The owner of a robotic mower changes its cutting blades at home. This part holds one blade under the disc and is the pivot it swings on.

Measured down from the disc's underside:

- Disc: M4 threaded brass insert, its 5.5 mm end face flush with the underside, 8.1 mm deep
- Blade: steel, 0.6 mm thick, hole 5.8 mm; it must swing freely however hard the screw is tightened
- Nothing may hang more than 6 mm below the disc
- The blade pulls sideways with 16 N at 2,900 rpm, and knocks against stones
- It must undo with a common key after a season in wet grass
- 60,000 a year

Tightening must clamp the insert and never the blade. That calls for a shoulder screw. In these numbers it is cold headed from stainless 304 with a rolled thread, which wastes little metal and needs no plating in wet grass.

The shoulder is 5.5 mm in diameter and 1.2 mm long. Seated on the insert's end face, it leaves the 0.6 mm blade as much again in free height, and 0.3 mm on diameter. Between shoulder and thread a short neck, 2.9 mm across and 1.5 mm long, lets the shoulder come down fully. The bore of the insert's thread is only 3.2 to 3.4 mm, so a neck left at the 3.5 mm that the thread is rolled from would jam there and hold the shoulder off by up to 1.5 mm. The neck is turned in before the thread is rolled, and its length takes the thread's run-out.

The thread ends 7 mm above the disc's underside, within the 8.1 mm insert. It carries a nylon locking patch, which is not drawn: it keeps the screw from working loose when the blade knocks against stones, and a key still undoes it. The patch wears with each change, so new blades come with new screws. The head is 10 mm across, so it overlaps the blade's hole by about 2 mm all round. It is 3 mm high and ends 4.2 mm below the disc. A 3 mm hexagon socket, 2.2 mm deep, fits a common key.

The model, in CadQuery:

```python
"""Blade screw. z = 0 is the face under the head; the shoulder leaves the blade free to swing."""

import math

import cadquery as cq

DISC_Z = 1.2
PIVOT_HEAD, PIVOT_HEAD_H, PIVOT_SHOULDER, PIVOT_THREAD = 10, 3, 5.5, 7
NECK_D, NECK_L = 2.9, 1.5  # clears the bore of the insert's thread, so that the shoulder seats

screw = (
    cq.Workplane("XZ")
    .polyline([
        (0, -PIVOT_HEAD_H),
        (PIVOT_HEAD / 2 - 1, -PIVOT_HEAD_H),
        (PIVOT_HEAD / 2, 1 - PIVOT_HEAD_H),
        (PIVOT_HEAD / 2, 0),
        (PIVOT_SHOULDER / 2, 0),
        (PIVOT_SHOULDER / 2, DISC_Z),
        (NECK_D / 2, DISC_Z),
        (NECK_D / 2, DISC_Z + NECK_L),
        (2, DISC_Z + NECK_L),
        (2, DISC_Z + PIVOT_THREAD),
        (0, DISC_Z + PIVOT_THREAD),
    ])  # M4
    .close()
    .revolve(360, (0, 0, 0), (0, 1, 0))
)
socket = (
    cq.Workplane("XY")
    .workplane(offset=-PIVOT_HEAD_H)
    .polygon(6, 2 * 1.5 / math.cos(math.pi / 6))
    .extrude(2.2)
)

result = screw.cut(socket)
```
